The driving wheel of a towed spreader turns a gearbox through this axle. All distances run outward from the gearbox's end face. A 20 mm shaft stub sticks out 77 mm, with an 8 mm drive pin through it at 65 mm. A plain bush, 20 x 23 x 20 mm, centred at 47 mm, must carry the axle on the stub, because the axle turns freely there when the pin is pulled. A flange bearing of 30 mm bore is centred at 302 mm, with a clamp collar just inboard of it from 254 mm. The wheel hub, bore 30.2 mm, covers 351 to 414 mm and is held by an M8 cross bolt at 366 mm. The wheel's load of 1,800 N acts at 406 mm and doubles in ruts. The axle turns at up to 155 rpm, outdoors. The shop's lathe takes 300 mm at most. 600 a year.

From the bush to the end of the hub is 377 mm, too long for the lathe. So I use 30 mm bright bar in C45 at its drawn size, which passes bearing, collar and hub as bought. It is only sawn, drilled and reamed in a jig.

The worst bending is at the flange bearing: 1,800 N x 104 mm on 30 mm bar is 71 MPa, and 141 MPa in a rut. No hole lies near it.

The inner end is a socket. Its first 21.5 mm are bored 23 mm for the bush, which sits flush. Behind that the bore is 20.5 mm, clear of the stub, and 44 mm deep, 4 mm more than the stub reaches. The bush carries about 735 N, or 1.8 MPa, and twice that in a rut.

The 8.2 mm pin hole lies 28 mm in, behind the bush, so that it doesn't cut it. The outer 160 mm stay unpainted, since a coat wouldn't pass the bearing.

CAD program (CadQuery, mm):

```python
"""Half axle. The driving one: its pin lies behind the bush.

z runs outward from the axle's inner end, which lies 37 mm out from the gearbox's end face.
WHEEL_Y, AXLE_FROM and DRIVE_PIN_Y count from the middle of the machine, 69 mm inside that face.
"""

import math
import cadquery as cq

WHEEL_Y = 475
HUB_OUT = 8
HUB_BOLT_AT = 40
AXLE_D, AXLE_FROM = 30, 106  # bright bar h9, as the flange bearings allow at wheel speed
SOCKET_D, SOCKET_DEPTH, DRIVE_PIN_Y, PIN_HOLE = 20.5, 44, 134, 8.2
LINER_D = 23
LINER_SEAT_L = 21.5
LINER_LEAD = 1
AXLE_L = WHEEL_Y + HUB_OUT - AXLE_FROM


def tan(angle):
    return math.tan(math.radians(angle))


def turned(profile):
    """A solid round the z axis from its (r, z) outline."""
    return cq.Workplane("XZ").polyline(profile).close().revolve(360, (0, 0, 0), (0, 1, 0))


def cross_hole(z, diameter):
    """A hole right through a shaft or tube that runs along z."""
    return cq.Workplane("YZ", origin=(0, 0, z)).circle(diameter / 2).extrude(100, both=True)


def make_free_axle():
    """The bush in the mouth of its socket runs on the cross shaft's stub; behind the bush the socket is clear of it."""
    r, seat_r = SOCKET_D / 2, LINER_D / 2
    socket = turned([(0, 0), (seat_r + LINER_LEAD, 0), (seat_r, LINER_LEAD), (seat_r, LINER_SEAT_L), (r, LINER_SEAT_L + (seat_r - r) / tan(59)),
                     (r, SOCKET_DEPTH), (0, SOCKET_DEPTH + r / tan(59))])
    return (
        cq.Workplane("XY")
        .circle(AXLE_D / 2)
        .extrude(AXLE_L)
        .cut(socket)
        .cut(cross_hole(WHEEL_Y - HUB_BOLT_AT - AXLE_FROM, PIN_HOLE))
    )


result = make_free_axle().cut(cross_hole(DRIVE_PIN_Y - AXLE_FROM, PIN_HOLE))
```
